This plate joins a walking robot's equipment rack to its hips and carries the two motors that turn the legs. Origin midway between the hips' vertical axes, on the underside; x rearward.

- Hip axes at (0, ±77.5). A 39 mm pulley sits below each, and its clamp rises 4 mm above the underside. Pulleys come off upward.
- Motors stand on top at (131, ±45): 35 across, pilot 13, four M3 on 26.
- Belt idlers below, near (72, ±68.5), are adjusted from above.
- Spacers below take M5 screws from above at (-35, ±115), (63, ±115), (80, 0) and (-44, ±40).
- Rack rails above: M5 at (±102.5, ±138), (-102.5, ±24) and (102.5, 0).
- Batteries, 19 kg, lie on a thin mat over 181 × 306 mm, centred.
- Each hip can tilt with 117 N m.
- One a year.

I mill it from 8 mm 6061 and anodise it. The main field is 225 × 300 mm to reach both rails, and a tail runs back to x = 154 under the motors.

The top must be flat for the batteries, so the seven spacer screws have counterbores 5 mm deep, the height of an M5 head. That leaves 3 mm under each head. If two spacers 98 mm apart took a hip's whole tilt, each would pull 117 / 0.098 = 1.2 kN, which is about 15 MPa in shear round the head.

Holes of 44 mm over the hip axes clear the clamps and let the 39 mm pulleys out. Each motor sits in a recess 1 mm deep, with its screws put in from below.

Eight windows lighten the plate. Two of them lie over the idlers, so the belts can be tensioned once the mat is lifted.

The model, in build123d:

```python
"""Pelvis plate."""

from collections import namedtuple
from math import cos, radians, sin
from build123d import *

LEG_SPACING = 155
PLATE = 8
PROFILE = 20
CLEAR = {3: 3.4, 4: 4.5, 5: 5.5, 8: 9}
COUNTERBORE = {3: 6, 4: 7.5, 5: 9.5}
LEAD_IN = 0.4
Gear = namedtuple("Gear", "name series size ratio outside ring length circle bolts screw spline spline_circle cup bore hub_circle spigot register threads")
GEAR_17 = Gear("17", "SHG", 17, 100, 80, 22, 26.5, 74, 12, 3, 60, 54, 42, 15, 21, 54, 44, (30, 60, 120, 150))
Motor = namedtuple("Motor", "watts d length pilot circle")
MOTOR_90 = Motor(90, 35, 71, 13, 26)
SHAFT_D = 6
Idler = namedtuple("Idler", "x y angle back ahead")      # its slot runs at angle, from back to ahead of it
Belt = namedtuple("Belt", "gear at clock teeth motor motor_teeth wheels")
YAW_BELT = Belt(GEAR_17, (0, 0), 15, 36, MOTOR_90, 26, [Idler(72, 9, 104, 8, 5), (131, 32.5)])
POST_X = 102.5
PELVIS_POSTS = [(x, y) for x in (-35, 63) for y in (-115, 115)] + [(80, 0)]
PELVIS_BEAM = [(-44, -40), (-44, 40)]
PELVIS_BOLTS = [(x, y) for x in (-POST_X, POST_X) for y in (-138, 138)] + [(-POST_X, -24), (-POST_X, 24), (POST_X, 0)]
MIN = Align.MIN
MID = Align.CENTER
CUT, ORIGIN = Mode.SUBTRACT, [(0, 0)]


def circle(d, count, start=0, at=(0, 0)):
    """Places on a bolt circle."""
    return [(at[0] + d / 2 * cos(a), at[1] + d / 2 * sin(a)) for a in (radians(start + 360 * k / count) for k in range(count))]


def polygon(points, radius=0):
    with BuildSketch() as sketch:
        with BuildLine():
            Polyline(*points, close=True)
        make_face()
        if radius:
            fillet(sketch.vertices(), radius)
    return sketch.sketch


def rectangle(x0, x1, y0, y1, radius=0):
    return polygon([(x0, y0), (x1, y0), (x1, y1), (x0, y1)], radius)


def mirrored(points):
    """The half of an outline at -y, closed by its image at +y."""
    return points + [(x, -y) for x, y in reversed(points)]


def prism(sketch, z0, z1, mode=Mode.ADD, plane=Plane.XY):
    extrude(plane.offset(min(z0, z1)) * sketch, amount=abs(z1 - z0), dir=plane.z_dir, mode=mode)


def rounds(spots, d, z0, z1, mode=Mode.ADD, plane=Plane.XY):
    with Locations(*[plane.location * Pos(x, y, (z0 + z1) / 2) for x, y in spots]):
        Cylinder(d / 2, abs(z1 - z0), mode=mode)


def cones(spots, d0, z0, d1, z1, mode, plane=Plane.XY):
    (z0, d0), (z1, d1) = sorted([(z0, d0), (z1, d1)])
    with Locations(*[plane.location * Pos(x, y, z0) for x, y in spots]):
        Cone(d0 / 2, d1 / 2, z1 - z0, align=(MID, MID, MIN), mode=mode)


def holes(spots, d, z0, z1, plane=Plane.XY):
    rounds(spots, d, z0, z1, CUT, plane)


def toward(z0, z1):
    return 1 if z1 > z0 else -1


def seat(spots, d, mouth, floor, plane=Plane.XY):
    """A bore with a lead-in."""
    holes(spots, d, mouth, floor, plane)
    cones(spots, d + 2 * LEAD_IN, mouth, d, mouth + toward(mouth, floor) * LEAD_IN, CUT, plane)


def counterbored(spots, m, head, tip, depth, plane=Plane.XY):
    holes(spots, CLEAR[m], head, tip, plane)
    holes(spots, COUNTERBORE[m], head, head + toward(head, tip) * depth, plane)


def motor_screws(motor, at=(0, 0)):
    return circle(motor.circle, 4, 45, at)


def motor_seat(motor, at, face=0, back=PLATE):
    way = toward(face, back)
    seat([at], motor.pilot, face, face + way * 2.2)
    holes([at], SHAFT_D + 4, face, back)
    counterbored(motor_screws(motor, at), 3, back, face, abs(back - face) - 3)


def motors(belt):
    return [w for w in belt.wheels if not isinstance(w, Idler)]


def both_hips(spots):
    """Places given about the left yaw axis, and their images about the right."""
    return [(x, side * (y - LEG_SPACING / 2)) for side in (1, -1) for x, y in spots]


edge = POST_X + PROFILE / 2
with BuildPart() as plate:
    prism(polygon(mirrored([(-edge, -150), (edge, -150), (edge, -72), (154, -72)]), 8), 0, PLATE)
    for at in both_hips(motors(YAW_BELT)):
        holes([at], MOTOR_90.d + 1, PLATE - 1, PLATE)
        motor_seat(MOTOR_90, at, PLATE - 1, 0)
    holes(both_hips(ORIGIN), 44, 0, PLATE)
    for window in [(-88, -54, -135, -12), (-88, -54, 12, 135), (-30, 66, -46, -12), (-30, 66, 12, 46), (32, 88, -102, -54), (32, 88, 54, 102), (-20, 50, -138, -110), (-20, 50, 110, 138)]:
        prism(rectangle(*window, 10), 0, PLATE, CUT)
    counterbored(PELVIS_POSTS + PELVIS_BEAM, 5, PLATE, 0, 5)
    holes(PELVIS_BOLTS, CLEAR[5], 0, PLATE)

result = plate.part
```
